A pool robot's lid is locked by turning a grip ring on its top through 45°, anticlockwise seen from above. This part sits under the lid, turns with the grip ring and engages the robot. Heights are from the lid's outer face, radii from the outlet's axis.

- Lid: 3 mm thick, opening 126.8 mm across.
- Grip ring: its two 2.9 mm screws come down at radius 56, on opposite sides, from a seat 5 mm above the lid.
- Robot: two opposite hooks, 38 mm wide, reach in to radius 74. Their undersides are 12.5 mm below the lid's face. A grille lies 16.5 mm below it. The wall behind the hooks is at radius 82. Stops on the robot meet the part's lugs at both ends of the turn.
- A sponge ring, 134 mm bore and 3.5 mm cord, seals against the lid's underside.
- The pump's jet needs a 120 mm bore.
- Turned by wet hands, daily, in chlorinated water.
- 2,500 a year.

The part slides under plastic hooks every day with only water to lubricate it, so I mould it in acetal. Chlorine slowly attacks acetal, so it must be a copolymer grade that its maker rates for pool water.

It is a 3 mm flat ring with a 120 mm bore and two lugs, 24 mm wide, that reach radius 80. Hooks and grille leave a 4 mm slot, so the lugs have 0.5 mm above and below. Each lug has a ramp on its leading edge, 1 mm high over 4 mm, to find its way under the hook.

Two slim posts rise through the lid's opening to the grip ring's seat and take its screws. They stand at the edge of the jet, which the screw positions fix.

A raised wall carries the sponge ring. Its shelf lies 2.4 mm under the lid, so the 3.5 mm cord is squeezed by about 30%. It seals the joint and gives the lock some drag, so it doesn't turn by itself.

The part in FreeCAD (millimetres):

```python
"""Lock ring. Two bayonet lugs under the lid.

z = 0 is the ring's underside, 16 mm below the lid's outer face.
SEAT_Z and LOCK_Z are the heights of that face and of the underside in the robot.
"""

import math
import FreeCAD as App
import Part
from FreeCAD import Vector

WALL = 3
FINE = 0.6
SMALL_BOSS = 6
SMALL_PILOT = 2.3
SEAT_Z = 282
LOCK_Z = 266
LOCK_SCREW_X = 56
DOWN = Vector(0, 0, -1)


def tan(degrees):
    return math.tan(math.radians(degrees))


def peg(at, way, d, length, draft=FINE):
    """A boss or core pin, d across at its tip `at`, widening along `way`."""
    return Part.makeCone(d / 2, d / 2 + length * tan(draft), length, at, way)


def pilot(mouth, way, d, depth):
    """The core pin of a screw's hole, d across at half its depth."""
    return peg(mouth + way * depth, way * -1, d - depth * tan(FINE), depth)


def turned(profile):
    """A body of revolution about z from (r, z) corners."""
    points = [Vector(r, 0, z) for r, z in profile]
    face = Part.Face(Part.makePolygon(points + points[:1]))
    return face.revolve(Vector(0, 0, 0), Vector(0, 0, 1), 360)


def around(solid, count):
    return [solid.rotated(Vector(0, 0, 0), Vector(0, 0, 1), 360 * k / count) for k in range(count)]


lugs = Part.makeBox(24, 170, WALL, Vector(-12, -85, 0)).common(Part.makeCylinder(80, WALL))
# the disc's seam lies inside a lug
disc = Part.makeCylinder(71, WALL).rotated(Vector(0, 0, 0), Vector(0, 0, 1), 90)
lock = disc.fuse(lugs).cut(Part.makeCylinder(60, WALL))
lock = lock.fuse(around(Part.makeCylinder(5, WALL, Vector(LOCK_SCREW_X + 1, 0, 0)), 2)).removeSplitter()

mouths = [Vector(s * LOCK_SCREW_X, 0, SEAT_Z + 5 - LOCK_Z) for s in (-1, 1)]
lock = lock.fuse([peg(mouth, DOWN, SMALL_BOSS, SEAT_Z + 3 - LOCK_Z) for mouth in mouths])
lock = lock.cut([pilot(mouth, DOWN, SMALL_PILOT, 16) for mouth in mouths])

under = SEAT_Z - WALL - LOCK_Z
corners = [Vector(-8, 72, WALL), Vector(-12, 72, WALL - 1), Vector(-12, 72, WALL)]
wedge = Part.Face(Part.makePolygon(corners + corners[:1])).extrude(Vector(0, 10, 0))
lock = lock.cut(around(wedge, 2))  # lead-in of the lugs
lock = lock.fuse(turned([(65.6, WALL), (69.4, WALL), (69.3, under - 2.4), (67, under - 2.4), (67, under - 0.5), (65.7, under - 0.5)]))  # seat of the sponge ring

result = lock.removeSplitter()
Part.show(result)
```
